Refrigerant crosses a cooling coil in U-shaped tubes. Each tube passes through 115 aluminium fins and an end plate at both sides, 402 mm over the plates, in holes of 9.8 mm at 32 mm pitch. It must slide in freely, yet end up tight in every fin, because heat passes by contact. On the open side, 8 mm tubes are brazed 8 mm deep into its ends and need a gap of 0.05 to 0.1 mm all round; there is room for 30 mm beyond the plate. The closed side has 60 mm. The inside sees propane at up to about 15 bar, the outside damp air with food acids. A coil takes four, so 12,000 a year.

Copper conducts well, bends easily and brazes, so the piece starts as 9.52 x 0.7 mm tube. It is bent to a 16 mm radius, half the hole pitch and 1.7 times the tube's diameter.

At 9.52 mm it has 0.28 mm of play in the holes and can be laced through all the fins. A bullet then expands the legs to 9.9 mm, which locks them into fins and end plates without any filler. At 9.8 mm, the size of the holes, they would have no grip; the further 0.1 mm stretches every hole, so that the metal stays tight round the tube. The full size runs past both plates, and 3 mm cones lead back to the original diameter.

The last 10 mm at the open ends are sized back to a bore of 8.12 mm. An 8 mm tube then has a brazing gap of 0.06 mm all round. The legs are 424 mm long, so these mouths stand about 15 mm clear of the plate for the torch.

At 15 bar the hoop stress in the expanded legs is only 1.5 x 8.55 / 1.35 = 9.5 MPa. Epoxy coating keeps food acids off the copper.

The model, in OpenSCAD:

```openscad
// Hairpin. Laced in with play, it is expanded by a bullet into fins and end plates; a die then sizes its mouths back to the brazing gap of the 8 mm tubes.

$fn = 96;

TUBE = 9.52;
TUBE_WALL = 0.7;
TUBE_PITCH = 32;
FIN_HOLE = 9.8;
EXPANDED = FIN_HOLE + 0.1;  // the legs stretch every hole, and so stay tight in it
HAIRPIN_L = 424;
MOUTH = 10;
MOUTH_CONE = 3;

legs = [[0, TUBE], [MOUTH, TUBE], [MOUTH + MOUTH_CONE, EXPANDED], [HAIRPIN_L - MOUTH_CONE, EXPANDED], [HAIRPIN_L, TUBE]];  // x, outside diameter

function reversed(list) = [for (i = [len(list) - 1 : -1 : 0]) list[i]];

// sections along the tube: x, y, heading, outside diameter
u_bend = [
    for (i = [1 : $fn - 1])
        let (a = 180 * i / $fn)
        [HAIRPIN_L + TUBE_PITCH / 2 * sin(a), -TUBE_PITCH / 2 * cos(a), a, TUBE]
];
sections = concat(
    [for (p = legs) [p[0], -TUBE_PITCH / 2, 0, p[1]]],
    u_bend,
    [for (p = reversed(legs)) [p[0], TUBE_PITCH / 2, 180, p[1]]]
);

// a circle of radius r, square to the tube at section s
function ring(s, r) = [
    for (j = [0 : $fn - 1])
        let (t = 360 * j / $fn)
        [s[0] - r * cos(t) * sin(s[2]), s[1] + r * cos(t) * cos(s[2]), r * sin(t)]
];

// closed skin through a loop of rings
module skin(rings) {
    m = len(rings);
    n = len(rings[0]);
    polyhedron(
        points = [for (r = rings) for (p = r) p],
        faces = [
            for (i = [0 : m - 1]) for (j = [0 : n - 1])
                let (i2 = (i + 1) % m, j2 = (j + 1) % n)
                [i * n + j, i2 * n + j, i2 * n + j2, i * n + j2]
        ],
        convexity = 6
    );
}

module hairpin() {
    outside = [for (s = sections) ring(s, s[3] / 2)];
    inside = [for (s = reversed(sections)) ring(s, s[3] / 2 - TUBE_WALL * TUBE / s[3])];
    skin(concat(outside, inside));
}

hairpin();
```
